Where a robot's neck leaves its body there is an opening round the neck drive. Close it, so that no finger gets in, while the neck turns. 100 a year.

Heights from the deck that the drive stands on, radii from its axis:
- Drive: 50 mm across up to z = 52. Four screw heads on it reach z = 55.
- Its output, 33 mm across, turns and carries the neck from z = 61 up.
- Body cover: top at z = 46.9 along y = 0, falling by 1° from there toward both y ends. It runs from x = -88 to 88 and y = -50 to 56. The opening in it is 98 mm wide and 60 mm deep.
- The deck can be tapped M3 at x = ±33.5, y = 0.
- The body cover can't carry the part, and the part goes on from above before the neck.

The body cover can't carry the collar, so it stands on the deck. Two posts, 10 mm thick, go down through the opening, and everything else lies above the body cover. The gap is 0.4 mm along y = 0, and grows to 1.3 mm at the collar's front and rear edges, as the cover falls away.

The height is tight. The screw heads end at 55 mm and the neck turns from 61 mm. I put the collar's ceiling at 56 mm and its top at 58 mm, which leaves 1 mm below and 3 mm above a 2 mm wall.

At its foot the collar is 126 mm wide and about 100 mm deep, so it covers the opening all round, and from there it slopes up to the neck. A 35 mm hole leaves 1 mm round the turning output, too little for a finger. Inside, a 56 mm bore clears the drive.

An M3 screw sits at the bottom of each post, reached from above through a 6.5 mm well. Such long posts and wells suit printing in PA12. The collar is painted black.

The part in FreeCAD (millimetres):

```python
"""Neck collar. Here z counts from the floor under the robot; the deck that the drive stands on is at z = 1299."""

import math
import FreeCAD as App
import Part
from FreeCAD import Vector

SIDES = {1: "left", -1: "right"}
NECK_Z = 1360
WALL = 2
POST_D = 10
POST_FLOOR = 2
POST_WELL = 6.5
CLEAR = {2: 2.4, 3: 3.4, 4: 4.5, 5: 5.5, 6: 6.6, 8: 9}

# The wrist drive. Its output face is z = 0, and the case lies toward -z.
WRIST_D = 50
WRIST_FLANGE = 33
WRIST_BACK = -61


def rods(places, d, z0, z1):
    return [Part.makeCylinder(d / 2, z1 - z0, place + Vector(0, 0, z0)) for place in places]


def oval(z, x0, x1, y0, y1, n):
    """A section between an ellipse and a rectangle."""
    points = []
    for k in range(24):
        c, s = math.cos(math.radians(105 + 15 * k)), math.sin(math.radians(105 + 15 * k))
        r = (abs(c) ** n + abs(s) ** n) ** (-1 / n)
        points.append(Vector((x0 + x1 + (x1 - x0) * r * c) / 2, (y0 + y1 + (y1 - y0) * r * s) / 2, z))
    curve = Part.BSplineCurve()
    curve.interpolate(Points=points, PeriodicFlag=True, Parameters=[float(k) for k in range(25)])
    return Part.Wire([curve.toShape()])


def even(rows, count):
    """Rows at even steps, on curves that pass through the given ones and never overshoot them."""
    steps = [math.hypot(b[0] - a[0], max(abs(v - u) for u, v in zip(a[1:5], b[1:5]))) for a, b in zip(rows, rows[1:])]
    rates = [[(v - u) / h for u, v in zip(a, b)] for a, b, h in zip(rows, rows[1:], steps)]
    slopes = [rates[0], *([2 * p * q / (p + q) if p * q > 0 else 0 for p, q in zip(a, b)] for a, b in zip(rates, rates[1:])), rates[-1]]
    out = []
    for i in range(count):
        s, k = i * sum(steps) / (count - 1), 0
        while k < len(steps) - 1 and s > steps[k]:
            s, k = s - steps[k], k + 1
        t, h = s / steps[k], steps[k]
        out.append([(1 + 2 * t) * (1 - t) ** 2 * a + t * (1 - t) ** 2 * h * p + t * t * (3 - 2 * t) * b + t * t * (t - 1) * h * q for a, b, p, q in zip(rows[k], rows[k + 1], slopes[k], slopes[k + 1])])
    return out


def skin(rows):
    """A smooth solid through the rows."""
    return Part.makeLoft([oval(*row) for row in even(rows, 2 * len(rows))], True, False, False, 8)


NECK_YAW_SEAT = Vector(0, 0, NECK_Z)
NECK_DECK_Z = NECK_Z + WRIST_BACK
NECK_COLLAR_POSTS = [Vector(s * 33.5, 0, NECK_DECK_Z) for s in SIDES]
NECK_COLLAR_ROWS = [(1346.3, -63, 63, -49, 52, 2.3), (1351, -56, 56, -44, 46, 2.2), (1357, -36, 36, -33, 33, 2)]

part = skin(NECK_COLLAR_ROWS).multiFuse(rods(NECK_COLLAR_POSTS, POST_D, 0, 50))
part = part.cut(rods([Vector()], WRIST_D + 6, 0, NECK_COLLAR_ROWS[-1][0] - WALL)[0])
for tool in rods(NECK_COLLAR_POSTS, POST_WELL, POST_FLOOR, 70) + rods([NECK_YAW_SEAT], WRIST_FLANGE + 2, -10, 0):
    part = part.cut(tool)
for tool in rods(NECK_COLLAR_POSTS, CLEAR[3], -1, 5):
    part = part.cut(tool)

result = part.removeSplitter()
Part.show(result)
```
